Bottom of a floor-standing wafer-processing cabinet; 30 a year.

Datum: x from the cabinet's middle, y back from its front, in mm.

- Outline: side sheets at x ±323.5; y 0 to 750.
- On top: a frame with 50 mm square posts in the corners; its side sills' inner faces are at x ±273.5.
- Below: four castors at x ±283, y 42 and 708. Each has an 80 mm square plate, 4 thick, and four M6 × 10 bolts on a 62 square, put in from below with 1.6 washers.
- Front bay: a flat-bottomed tray, x ±270, y 53 to 515, 41 kg with full vessels.
- Rear bay, all M4: pump on four 5 mm studs, 140 × 90 about (-60, 612); reservoir at (125, 542) and (125, 642); earth screws at (-235, 640), (-235, 670) and (-180, 685).
- Worst load: 220 kg on two castors, 1,080 N each.
- Indoors; alkaline drips.

The plate joins the frame to the castors and gives the tray and pump a floor. I laser cut it from 5 mm S235, which welds readily to the posts, tap it, and powder coat it with the cabinet against drips. For the coating, the tapped holes are plugged and a 12 mm disc round each earth hole is masked on top: the earth lugs need bare steel.

The castor bolts set the thickness. After castor plate and washer, 10 - 4 - 1.6 = 4.4 mm of thread is left. In a 5 mm plate the bolt ends 0.6 mm below the surface. Two of the bolts lie under the tray, which must sit flat. 

Each castor plate overlaps the foot of a corner post, so the 1,080 N has a short way into the frame. The tray loads the open middle: 402 N over a 547 mm span, on a strip 460 wide, gives (402 × 547 / 8) / (460 × 5² / 6) = 14 MPa. No ribs are needed.

The plate is 647 × 750 mm, so the side sheets can cover its edges.

The model, in FreeCAD:

```python
"""Base plate, drawn about its middle with its underside on z = 0; the cabinet's front is at y = -375."""

import FreeCAD as App
import Part
from FreeCAD import Vector

SIDES = (-1, 1)
SHEET = 1.5
WIDTH, DEPTH = 650, 750
BASE_Z = (90, 95)
TUBE_R = 3
FRAME_X = WIDTH / 2 - SHEET
CASTOR_BOLTS = 62
CASTOR_IN = 42
CASTORS = [(s * (WIDTH / 2 - CASTOR_IN), y) for y in (CASTOR_IN, DEPTH - CASTOR_IN) for s in SIDES]
MAIN_EARTHS = [(-235, 670), (-235, 640), (-180, 685)]
PUMP_AT = (-60, 612)
PUMP_FEET = (140, 90)
RESERVOIR_AT = (125, 592)
RESERVOIR_FEET = 100


def corners(along, across, at=(0, 0)):
    """Four places on a rectangle, or two if one side is 0."""
    return sorted({(at[0] + a * along / 2, at[1] + b * across / 2) for a in SIDES for b in SIDES})


def holes(places, d, z0, z1):
    return [Part.makeCylinder(d / 2, z1 - z0, Vector(x, y, z0)) for x, y in places]


def slab(w, h, z0, z1, r):
    box = Part.makeBox(w, h, z1 - z0, Vector(-w / 2, -h / 2, z0))
    upright = [e for e in box.Edges if e.BoundBox.ZLength > (z1 - z0) / 2]
    return box.makeFillet(r, upright)


plate = slab(2 * FRAME_X, DEPTH, 0, BASE_Z[1] - BASE_Z[0], TUBE_R)
plate = plate.cut(holes([p for x, y in CASTORS for p in corners(CASTOR_BOLTS, CASTOR_BOLTS, (x, y - DEPTH / 2))], 6, 0, BASE_Z[1] - BASE_Z[0]))
plate = plate.cut(holes([(x, y - DEPTH / 2) for x, y in corners(*PUMP_FEET, PUMP_AT) + corners(0, RESERVOIR_FEET, RESERVOIR_AT) + MAIN_EARTHS], 4, 0, BASE_Z[1] - BASE_Z[0]))

result = plate
Part.show(result)
```
